This part is the cylinder of an air-driven two-finger gripper and carries its mounting. Datum: centre of the base, z up, x across the width.

- Piston 24.9 mm, sealed for a 25 mm bore, working from z = 10 to 48.7 at up to 0.7 MPa.
- Coaxial above it: seal plate 20.05 × 2.5 (from z = 51.7), rod seal 16 × 3, bush 14 × 10 (from z = 57.6), 10 mm rod.
- End cap with 25.9 mm flange, on a 26 × 1.2 circlip from z = 1.5; it reaches z = 10, with its O-ring in the bore at z = 5.6 and a 21 mm neck from z = 7.4 that leaves room for the air.
- Head on top at z = 69: M4 screws at y = ±11.2, 3 mm dowels at (6, ±10.5).
- M6 mounting: x = ±21, through at z = 30, into both faces at z = 60; base (23, 9) and (-23, -9), 26 mm spigot 1 mm high, 4 mm pin at x = -18; narrow sides at z = 18 and 42.
- Two M5 fittings on one side; 4 mm switches at x = ±11.5.
- Room 65 × 35 mm; 6,000 yearly.

The switches run the full height, so their grooves belong in an extrusion. 6061-T6 is sawn to 69 mm and machined on all six faces. The bore is honed, then anodised as a running surface for the seal.

A section of 58 × 30 mm leaves 2.25 mm of wall at the thinnest point of the bore, where 0.7 MPa gives about 0.7 × 12.5 / 2.25 = 3.9 MPa. The grooves stand 2.5 mm clear of the bore.

Apart from the circlip groove, the diameters step inward from the base to the bush. They can be cut in one set-up, which keeps rod and piston on one axis. A 30° ramp leads the seals past the 26 mm recess.

The M5 ports sit at z = 8 and 50, just beyond the piston at each end of its travel, and reach the bore through 2 mm passages. The holes at z = 60 go right through and are threaded M6 for 12 mm from each end, so either broad face can be mounted.

The part in FreeCAD (millimetres):

```python
"""Body."""

import math
import FreeCAD as App
import Part
from FreeCAD import Vector


class HoleSize:
    def __init__(self, d, depth, drill, drill_depth, mouth, pitch=0):
        self.d = d
        self.depth = depth
        self.drill = drill
        self.drill_depth = drill_depth
        self.mouth = mouth
        self.pitch = pitch


DRILL_ANGLE = 118
EDGE = 0.3  # broken edges
LEAD = 0.4  # lead-in chamfers
WIDTH = 58
THICK = 30
BODY_H = 69
BODY_CORNER = 0.9
GROOVE_X = 11.5  # C-slots for round 4 mm cylinder switches
GROOVE_SINK = 2.3  # from the face to the groove's centre
GROOVE_SPOTS = [(s * GROOVE_X, face * (THICK / 2 - GROOVE_SINK)) for s, face in ((1, 1), (-1, 1), (-1, -1), (1, -1))]
GROOVE_D = 4.3
GROOVE_MOUTH = 3.5
GROOVE_LIP = 0.4
LINE_W, LINE_DEEP = 0.8, 0.25  # the fine line along the middle of each broad face
MOUNT_X = 21
CLEAR_Z, CLEAR_D, CLEAR_MOUTH = 30, 6.6, 7.2  # ISO 273 clearance for M6
FACE_Z = 60
FACE_THREAD = HoleSize(6, 12, 5, THICK / 2, 6.8, 1)
BASE_SPOTS = [(23, 9), (-23, -9)]
BASE_THREAD = HoleSize(6, 12, 5, 15, 6.6, 1)
SIDE_Z = (18, 42)
SIDE_THREAD = HoleSize(6, 10, 5, 12, 6.6, 1)
KEY_X, KEY_W, KEY_L, KEY_DEEP = -18, 4, 5, 4  # slot 4 H9 for a 4 mm locating pin
PORT_SPOTS = [(-7, 8), (7, 50)]  # y, z of the opening and the closing port in the right side
PORT = HoleSize(5, 6, 4.2, 10, 5.4, 0.8)  # M5 x 0.8 air port
PASSAGE_D, PASSAGE_DEEP = 2, 19.5
STROKE = 22.7
SCREW_Y = 11.2
SCREW_THREAD = HoleSize(4, 8.5, 3.3, 10.5, 4.4, 0.7)
DOWEL_SPOTS = [(6, 10.5), (6, -10.5)]  # off centre, so that the head fits one way only
DOWEL_SEAT = HoleSize(2.98, 7, 2.8, 7.8, 3.6)  # press fit
BORE = 25
RECESS_D, RECESS_DEEP = 26, 1.5  # centring recess 26 H9
CLIP_GROOVE_D, CLIP_GROOVE_W, CLIP_T = 27.2, 1.3, 1.2  # DIN 472 26 x 1.2
BORE_LEAD_Z, SEAL_RAMP = 3.8, 30  # the ramp that leads the seals into the bore
CAP_Z = RECESS_DEEP + CLIP_T
CAP_H = 7.3
PISTON_Z = CAP_Z + CAP_H
PISTON_H = 13
RETAINER_Z = PISTON_Z + PISTON_H
RETAINER_T = 3
BUMPER_Z = RETAINER_Z + RETAINER_T
BUMPER_T = 3
BORE_TOP = BUMPER_Z + BUMPER_T + STROKE
PLATE_SEAT = 20
PLATE_T = 2.5
ROD_SEAL_OD = 16
ROD_SEAL_ROOM = 3.4
BUSH_Z = BORE_TOP + PLATE_T + ROD_SEAL_ROOM
BUSH_OD = 14
BUSH_L = 10
ROD_CLEAR = 10.5  # through the body's top wall
SIDES = (-1, 1)


def tan(degrees):
    return math.tan(math.radians(degrees))


def drill_point(d):
    return d / 2 / tan(DRILL_ANGLE / 2)


def mouth(at, outward):
    """Where a hole starts, on a face that looks toward outward."""
    return App.Placement(Vector(*at), App.Rotation(Vector(0, 0, 1), Vector(*outward))).toMatrix()


def half_section(*corners):
    """Half of a round piece, from its (diameter, z) corners."""
    points = [Vector(d / 2, 0, z) for d, z in corners]
    return Part.Face(Part.makePolygon(points + points[:1]))


def hole(size):
    """What countersink, tap or reamer, and drill take out, down from the origin."""
    half = half_section((0, 0), (size.mouth, 0), (size.d, (size.d - size.mouth) / 2), (size.d, -size.depth), (size.drill, -size.depth),
                        (size.drill, -size.drill_depth), (0, -size.drill_depth - drill_point(size.drill)))
    return half.revolve(Vector(0, 0, 0), Vector(0, 0, 1), 360)


def through_hole(d, length, mouth_d):
    """A hole down from the origin, countersunk at both ends."""
    sink = (mouth_d - d) / 2
    half = half_section((0, 0), (mouth_d, 0), (d, -sink), (d, sink - length), (mouth_d, -length), (0, -length))
    return half.revolve(Vector(0, 0, 0), Vector(0, 0, 1), 360)


def housing_outline(corner):
    x, y = WIDTH / 2, THICK / 2
    points = [Vector(x, corner - y, 0), Vector(x, y - corner, 0), Vector(x - corner, y, 0), Vector(corner - x, y, 0),
              Vector(-x, y - corner, 0), Vector(-x, corner - y, 0), Vector(corner - x, -y, 0), Vector(x - corner, -y, 0)]
    return Part.Face(Part.makePolygon(points + points[:1]))


def groove_edges(x, groove, opening):
    """One switch groove with rounded lips in the +y face, drawn from right to left."""
    r = groove / 2
    w = opening / 2
    lip_x = w + GROOVE_LIP
    lip_y = math.sqrt((r + GROOVE_LIP) ** 2 - lip_x ** 2)
    half_turn = math.atan2(lip_y, lip_x) / 2
    diagonal = GROOVE_LIP * math.sqrt(0.5)
    right = [(lip_x, GROOVE_SINK),
             (lip_x - diagonal, GROOVE_SINK - GROOVE_LIP + diagonal),
             (w, GROOVE_SINK - GROOVE_LIP),
             (w, lip_y),
             (lip_x - GROOVE_LIP * math.cos(half_turn), lip_y - GROOVE_LIP * math.sin(half_turn)),
             (lip_x * r / (r + GROOVE_LIP), lip_y * r / (r + GROOVE_LIP))]
    left = [(-px, py) for px, py in reversed(right)]
    p = [Vector(x + px, THICK / 2 - GROOVE_SINK + py, 0) for px, py in right + [(0, -r)] + left]
    return [Part.Arc(p[0], p[1], p[2]).toShape(),
            Part.LineSegment(p[2], p[3]).toShape(),
            Part.Arc(p[3], p[4], p[5]).toShape(),
            Part.Arc(p[5], p[6], p[7]).toShape(),
            Part.Arc(p[7], p[8], p[9]).toShape(),
            Part.LineSegment(p[9], p[10]).toShape(),
            Part.Arc(p[10], p[11], p[12]).toShape()]


def housing_profile(corner, groove, opening):
    """The section of an extrusion: two switch grooves and a fine line in each broad face."""
    x, y = WIDTH / 2, THICK / 2
    reach = opening / 2 + GROOVE_LIP
    half = Part.makePolygon([Vector(x, corner - y, 0), Vector(x, y - corner, 0), Vector(x - corner, y, 0),
                             Vector(GROOVE_X + reach, y, 0)]).Edges
    half += groove_edges(GROOVE_X, groove, opening)
    half += Part.makePolygon([Vector(GROOVE_X - reach, y, 0), Vector(LINE_W / 2, y, 0), Vector(0, y - LINE_DEEP, 0),
                              Vector(-LINE_W / 2, y, 0), Vector(reach - GROOVE_X, y, 0)]).Edges
    half += groove_edges(-GROOVE_X, groove, opening)
    half += Part.makePolygon([Vector(-GROOVE_X - reach, y, 0), Vector(corner - x, y, 0), Vector(-x, y - corner, 0)]).Edges
    other_half = [e.rotated(Vector(0, 0, 0), Vector(0, 0, 1), 180) for e in half]
    return Part.Face(Part.Wire(half + other_half))


def body_profile():
    return housing_profile(BODY_CORNER, GROOVE_D, GROOVE_MOUTH)


def groove_mouths(groove, height):
    """What breaks the edges of the switch grooves at both ends of a housing piece."""
    r = groove / 2 + EDGE
    sinks = []
    for x, y in GROOVE_SPOTS:
        for sink in (Part.makeCone(r, 0, r, Vector(x, y, 0)), Part.makeCone(0, r, r, Vector(x, y, height - r))):
            # the cone's seam lies in the open side of the groove
            sink.rotate(Vector(x, y, 0), Vector(0, 0, 1), 90 if y > 0 else -90)
            sinks.append(sink)
    return sinks


def key_slot():
    r = KEY_W / 2
    h = (KEY_L - KEY_W) / 2
    a, b = Vector(KEY_X - h, -r, 0), Vector(KEY_X + h, -r, 0)
    c, d = Vector(KEY_X + h, r, 0), Vector(KEY_X - h, r, 0)
    outline = Part.Wire([Part.LineSegment(a, b).toShape(),
                         Part.Arc(b, Vector(KEY_X + KEY_L / 2, 0, 0), c).toShape(),
                         Part.LineSegment(c, d).toShape(),
                         Part.Arc(d, Vector(KEY_X - KEY_L / 2, 0, 0), a).toShape()])
    return Part.Face(outline).extrude(Vector(0, 0, KEY_DEEP))


ramp = (RECESS_D - BORE) / 2 / tan(SEAL_RAMP)
seal_z = BORE_TOP + PLATE_T
body = housing_outline(BODY_CORNER).extrude(Vector(0, 0, BODY_H))
body = body.makeChamfer(EDGE, [e for e in body.Edges if e.BoundBox.ZLength < EDGE])
body = body.common(body_profile().extrude(Vector(0, 0, BODY_H)))
body = body.cut(groove_mouths(GROOVE_D, BODY_H))

# recess, circlip groove, bore, and the seats of seal plate, rod seal and bush
bore = half_section((0, 0), (RECESS_D + 2 * EDGE, 0), (RECESS_D, EDGE), (RECESS_D, RECESS_DEEP), (CLIP_GROOVE_D, RECESS_DEEP),
                    (CLIP_GROOVE_D, RECESS_DEEP + CLIP_GROOVE_W), (RECESS_D, RECESS_DEEP + CLIP_GROOVE_W),
                    (RECESS_D, BORE_LEAD_Z), (BORE, BORE_LEAD_Z + ramp), (BORE, BORE_TOP),
                    (PLATE_SEAT + 2 * EDGE, BORE_TOP), (PLATE_SEAT, BORE_TOP + EDGE), (PLATE_SEAT, seal_z),
                    (ROD_SEAL_OD + 2 * LEAD, seal_z), (ROD_SEAL_OD, seal_z + LEAD), (ROD_SEAL_OD, BUSH_Z),
                    (BUSH_OD, BUSH_Z), (BUSH_OD, BUSH_Z + BUSH_L),
                    (ROD_CLEAR, BUSH_Z + BUSH_L), (ROD_CLEAR, BODY_H - LEAD), (ROD_CLEAR + 2 * LEAD, BODY_H), (0, BODY_H))
body = body.cut(bore.revolve(Vector(0, 0, 0), Vector(0, 0, 1), 360))

# broad faces
body = body.cut([through_hole(CLEAR_D, THICK, CLEAR_MOUTH).transformed(mouth((s * MOUNT_X, -THICK / 2, CLEAR_Z), (0, -1, 0)))
                 for s in SIDES])
for face in SIDES:
    body = body.cut([hole(FACE_THREAD).transformed(mouth((s * MOUNT_X, face * THICK / 2, FACE_Z), (0, face, 0))) for s in SIDES])

# base
body = body.cut([hole(BASE_THREAD).transformed(mouth((x, y, 0), (0, 0, -1))) for x, y in BASE_SPOTS])
body = body.cut(key_slot())
key_edges = [e for e in body.Edges if e.BoundBox.ZMax < EDGE
             and abs(e.CenterOfMass.x - KEY_X) < KEY_L / 2 and abs(e.CenterOfMass.y) < KEY_W / 2 + EDGE]
body = body.makeChamfer(EDGE, key_edges)

# narrow sides
body = body.cut([hole(SIDE_THREAD).transformed(mouth((s * WIDTH / 2, 0, z), (s, 0, 0))) for s in SIDES for z in SIDE_Z])
body = body.cut([hole(PORT).transformed(mouth((WIDTH / 2, y, z), (1, 0, 0))) for y, z in PORT_SPOTS])
body = body.cut([Part.makeCylinder(PASSAGE_D / 2, PASSAGE_DEEP, Vector(WIDTH / 2, y, z), Vector(-1, 0, 0)) for y, z in PORT_SPOTS])

# top
body = body.cut([hole(SCREW_THREAD).translated(Vector(0, s * SCREW_Y, BODY_H)) for s in SIDES])
body = body.cut([hole(DOWEL_SEAT).translated(Vector(x, y, BODY_H)) for x, y in DOWEL_SPOTS])

result = body
Part.show(result)
```
